- Closes the end of a belt actuator and holds the belt's tension.
- It lies on an end block that is 70 mm wide up to 28.5 mm above the bed, and 47 mm wide from there up to 55 mm. The block's foot stands 0.5 mm off the bed.
- The block has an open pocket, 30 mm wide and 38 mm high, centred 30.5 mm above the bed. An idler holder slides in it.
- An M4 x 12 hexagon bolt, on the pocket's centre, draws the holder outward with its head on this part. Worst pull: 494 N. The holder starts 2 mm inside the pocket, and at least 7 mm of thread must engage.
- Two M5 screws hold part and block to the beam: 29 mm left of centre at 6 mm height, and 29 mm right at 23.5 mm, seen from the beam's far end towards this part.
- Workshop air. 1,500 a year.

The bolt allows 12 - 2 - 7 = 3 mm of thickness, and the plate must bridge a 30 mm pocket with 494 N in its middle. Taken as a strip as high as the pocket, the moment is 494 × 30/4 = 3,705 N mm. At 2.66 mm thick, with the bolt hole taken off, the stress is about 94 MPa, well inside S355.

Steel also bends only a third as much as aluminium of the same thickness, so less of the bolt's setting is lost when the belt pulls hard.

The shape is flat and is laser cut in one go: the block's ledged outline, two 5.5 mm holes for the M5 screws and one 4.5 mm hole for the bolt. None needs a thread or a close fit, because the pocket guides the holder. Tumbling takes off the burrs, and powder coating keeps off rust.

CAD program (build123d, mm):

```python
"""End plate."""

from build123d import *

BODY_W = 70
LEDGE_H, UPPER_W = 28.5, 47
FOOT_R, LEDGE_R, TOP_R = 2, 2.5, 3
FOOT_GAP = 0.5  # under the pieces at both ends, so that the body alone seats on the bed
PORT_Y = 29
PORT_Z = (6, 23.5)
BELT_Z = 30.5
END_H = 55
END_PLATE_T = 2.66
CLEARANCE = {2: 2.2, 3: 3.4, 4: 4.5, 5: 5.5}
AFT = (1, 0, 0)
UNDER = (Align.CENTER, Align.CENTER, Align.MAX)


def ties(x):
    """The two screws of an end, on one diagonal of the body's ports."""
    return [(x, -PORT_Y, PORT_Z[0]), (x, PORT_Y, PORT_Z[1])]


def flipped(corners):
    return [(-u, v, r) for u, v, r in reversed(corners)]


def symmetric(half):
    return half + flipped(half)


def stepped(top):
    """The ledged outline that end block and end plate share."""
    return symmetric([(BODY_W / 2, FOOT_GAP, FOOT_R), (BODY_W / 2, LEDGE_H, LEDGE_R), (UPPER_W / 2, LEDGE_H, 0.5), (UPPER_W / 2, top, TOP_R)])


def outline(corners, plane=Plane.XY):
    """A sketch through the corners, each rounded by its radius."""
    with BuildSketch(plane) as sketch:
        Polygon(*[corner[:2] for corner in corners], align=None)
        for u, v, *radius in corners:
            if any(radius):
                fillet(sketch.vertices().sort_by_distance((u, v, 0))[0], radius[0])
    return sketch.sketch


def bore(points, out, d, depth, lead=0):
    """Flat-bottomed holes into the face that looks along out, with a chamfer at the mouth."""
    with Locations(*[Plane(point, z_dir=out) for point in points]):
        Cylinder(d / 2, depth, align=UNDER, mode=Mode.SUBTRACT)
        if lead:
            Cone(d / 2, d / 2 + lead, lead, align=UNDER, mode=Mode.SUBTRACT)


with BuildPart() as plate:
    extrude(outline(stepped(END_H), Plane.YZ), -END_PLATE_T)
    bore(ties(0), AFT, CLEARANCE[5], END_PLATE_T)
    bore([(0, 0, BELT_Z)], AFT, CLEARANCE[4], END_PLATE_T)

result = plate.part
```
